- This is the layer that feels pressure in the sleeve round a finger's first segment: about 10 megohms a cell at rest, about 1 kilohm pressed.
- Datum: the segment's first hinge, axis z; x along the finger, y to the palm side. The next hinge is at x = 30.
- Inside: a copper electrode of 7.275 mm radius. Outside: a via sheet whose inner radius is 7.775 mm. Neither may squeeze the layer at rest.
- Round it: a foam frame with a window from x = 1.3 to 25.2. On the palm side the window is cut back by planes leaning 40°, each 1.44 mm from its hinge axis, so that the finger can close.
- The window leaves 64.5° closed for wiring, centred 5.7° from -z toward y.
- Fingers press on it all day, indoors.
- Twenty a year.

Resistance has to fall ten-thousandfold under a fingertip and come back, which graphite-filled silicone does. The sheet is 0.5 mm thick, exactly the space between electrode and via sheet, so it touches both without being squeezed.

It stays 0.1 mm inside the window all round: from x = 1.4 to 25.1, with 65.9° left open at the side. Foam that crowded its edge could buckle it and press cells that nobody touches. The slanted cuts follow the window's at the same distance. On the palm side that leaves 12.9 mm of rubber between the two hinges, against 23.7 mm on the back; the rest is the price of a joint that closes.

I cut it flat on the laser and bend it round the electrode by hand; a sheet this soft needs no forming. It needs no glue, since the frame, electrode and via sheet shut it in.

The part in CadQuery (millimetres):

```python
"""Finger root rubber."""

import math
import cadquery as cq

THICKNESS, TOP, MARGIN, SEAM = 0.5, 0.6, 1, 9.2  # graphite-filled silicone, neither stretched nor squeezed, so that it rests near 10 megohms a cell
TAPE_MARGIN = 0.1
SKIN = 0.825
SLEEVE_GAP = 0.4  # from a sleeve's edge to the hinge's axis
SEAM_SHIFT = 0.8  # the sheets under the film leave more room on the tail's side
LITTLE_SIDE = -90
LENGTH, ROOT_D, BEND = 30, 16, 80  # length from hinge to hinge, diameter over the skin, full bend of both hinges
SCOOP_BACK = 4  # a segment's wood ends this far before the next hinge

outer_r = ROOT_D / 2 - SKIN + TOP

# The sheets under the film end where the wood does
start = SLEEVE_GAP + MARGIN
end = LENGTH - SCOOP_BACK - MARGIN + TAPE_MARGIN

# Where the sheet begins and ends, round the segment
half = math.degrees(SEAM / 2 / (ROOT_D / 2))
shift = math.degrees(SEAM_SHIFT / (ROOT_D / 2))
first = LITTLE_SIDE + shift + half
last = LITTLE_SIDE + shift + 360 - half

# The sleeve is cut back on the palm side, so that the hinges close
mitre = math.radians(BEND / 2)
gap = SLEEVE_GAP + MARGIN + (SKIN - TOP) * math.sin(mitre)
low = -ROOT_D
low_x = (gap + low * math.sin(mitre)) / math.cos(mitre)
apex_y = (LENGTH / 2 * math.cos(mitre) - gap) / math.sin(mitre)
between_mitres = (
    cq.Workplane("XY")
    .polyline([(low_x, low), (LENGTH - low_x, low), (LENGTH / 2, apex_y)])
    .close()
    .extrude(ROOT_D, both=True)
)

# The outer face of the sheet, rolled round the x axis
outer_face = (
    cq.Workplane("XY")
    .moveTo(start, 0)
    .lineTo(end, 0)
    .lineTo(end, outer_r)
    .lineTo(start, outer_r)
    .close()
    .revolve(last - first, (0, 0, 0), (1, 0, 0))
    .rotate((0, 0, 0), (1, 0, 0), first)
    .intersect(between_mitres)
    .faces("%CYLINDER")
    .val()
)

result = cq.Workplane(obj=outer_face.thicken(-THICKNESS))
```
